A 3 kg battery, 98 x 185 mm, rides on this part under a drone. Between them lies a 5 mm foam cushion, with a 10 mm hole round each screw that goes down into the cross tubes. The datum is the middle of its underside, with y fore and aft.

- Two 12 mm cross tubes run beneath it at y = ±55 mm, with M3 threads 30 mm to each side.
- A sheet-metal hood, 111 mm wide inside, comes down over it. M3 screws hold the hood through its sides at y = ±82 mm, 9 mm up, from outside. Its front wall's inner face is at y = -95.5 mm.
- The rear pair of those screws are pivots for a door. The door's inner face keeps 15 mm from their axis, and swings down and under until this part stops it.

A hard landing presses the battery down with about 270 N. Splashes reach it. We build 150 a year.

At 150 a year a folded sheet costs least, so this is one blank of 1.5 mm 5052, cut by laser and bent twice into a channel. The inside radius equals the thickness, which this alloy bends without cracking.

The channel is 111 mm wide, to fill the hood. Its lips stand 18 mm high. They stiffen the floor between the cross tubes and give the hood's screws a place. Each lip has two 4.2 mm holes for M3 clinch nuts, because 1.5 mm of sheet is too thin for a lasting thread.

The length of 184 mm comes from the door. The tray's rear lower edge lies 10 mm behind the pivots and 9 mm below them, so 13.5 mm away, inside the 15 mm that the door keeps. The door passes it and comes to rest on the flat underside.

Four 3.4 mm holes take the screws into the cross tubes. Their button heads stand 1.65 mm above the floor, within the cushion's 5 mm, so the battery doesn't ride on them.

CAD program (build123d, mm):

```python
"""Tray."""

from build123d import *

CLEAR = {3: 3.4, 4: 4.5, 5: 5.5}  # clearance holes
STRUT_Y = 55
RAIL_D = 12
CROSS_Z = 377
BOX_W = 114
BOX_T = 1.5
TRAY_T, TRAY_L, TRAY_LIP, TRAY_SCREW_X = 1.5, 184, 18, 30
TRAY_Z = CROSS_Z + RAIL_D / 2
LIP_SCREW_Y = 82
LIP_SCREW_Z = 392
CLINCH_HOLE = 4.2
UP = (0, 0, 1)


def corners(x, y):
    return [(x, y), (-x, y), (-x, -y), (x, -y)]


def hole(at, way, d, depth):
    add(Solid.make_cylinder(d / 2, depth, Plane(origin=at, z_dir=way)), mode=Mode.SUBTRACT)


def channel(width, height, t):
    """A bent channel's section, its back on the x axis; the inside radius is one thickness."""
    with BuildSketch() as end:
        RectangleRounded(width, 2 * height + 4 * t, 2 * t, align=(Align.CENTER, Align.MIN))
        with Locations((0, t)):
            RectangleRounded(width - 2 * t, 2 * height, t, align=(Align.CENTER, Align.MIN), mode=Mode.SUBTRACT)
        Rectangle(width, height, align=(Align.CENTER, Align.MIN), mode=Mode.INTERSECT)
    return end.sketch.face()


TRAY_W = BOX_W - 2 * BOX_T

with BuildPart() as tray:
    extrude(Plane.XZ * channel(TRAY_W, TRAY_LIP, TRAY_T), TRAY_L / 2, both=True)
    for x, y in corners(TRAY_SCREW_X, STRUT_Y):
        hole((x, y, 0), UP, CLEAR[3], TRAY_T)
    for s in (1, -1):
        hole((-BOX_W, s * LIP_SCREW_Y, LIP_SCREW_Z - TRAY_Z), (1, 0, 0), CLINCH_HOLE, 2 * BOX_W)

result = tray.part
```
